When a robot is jacked up, its wheel modules drop on their upright guide poles until something stops them. Design what holds the lower stop ring at its height.

The pole is 12 mm in diameter and stands on a steel plate; take the plate's top as zero. The urethane stop ring is 20 mm outside, 12.2 inside and 6 high, and its upper face belongs at 58 mm. It is bonded to your part. The one close neighbour is a bracket on the plate, 25 mm high, whose edge stands 10.7 mm from the pole's axis. A hanging module and its springs put about 60 N on each ring; allow 200 N for a sudden drop. The part goes on over the free upper end of the pole, before the module. There are eight poles in a robot and 60 robots a year.

The load is pure compression between ring and plate, so a plain tube on the pole is enough. It needs no fastener: the pole keeps it upright and its own weight keeps it down.

Its length is 58 − 6 = 52 mm, the one size that matters, so both ends are faced on the lathe. The bore is 12.2 mm, like the ring's, and slides freely down the pole. The outside is 18 mm, which clears the bracket by 1.7 mm, supports the ring over about half its width (1.9 of 3.9 mm, between the chamfers) and leaves a wall of 2.9 mm. In that section of 138 mm², 200 N gives 1.5 MPa. On the flat end face of 90 mm² it gives 2.2 MPa, which the urethane bears.

Aluminium 6061 bar turns and drills quickly and needs no coating indoors. All end edges have 0.5 mm chamfers.

The part in FreeCAD (millimetres):

```python
"""Droop spacer. Here z is measured from the floor: the plate's top, the brief's zero, lies at z = 59."""

import FreeCAD as App
import Part
from FreeCAD import Vector

LEAD_IN = 0.5
WALL = 3
BELLY_Z = 50
DROOP = 8
SLEEVE_Z = 126
STOP_RING, SPACER_D, SPACER_BORE = (20, 6), 18, 12.2
DROOP_Z = SLEEVE_Z - 1 - DROOP
BASE_Z = BELLY_Z + WALL
BASE_T = 6
BASE_TOP = BASE_Z + BASE_T

height = DROOP_Z - STOP_RING[1] - BASE_TOP
foot = Vector(0, 0, BASE_TOP)

spacer = Part.makeCylinder(SPACER_D / 2, height, foot)
spacer = spacer.cut(Part.makeCylinder(SPACER_BORE / 2, height, foot))

rims = [e for e in spacer.Edges if isinstance(e.Curve, Part.Circle)]
spacer = spacer.makeChamfer(LEAD_IN, rims)

result = spacer
Part.show(result)
```
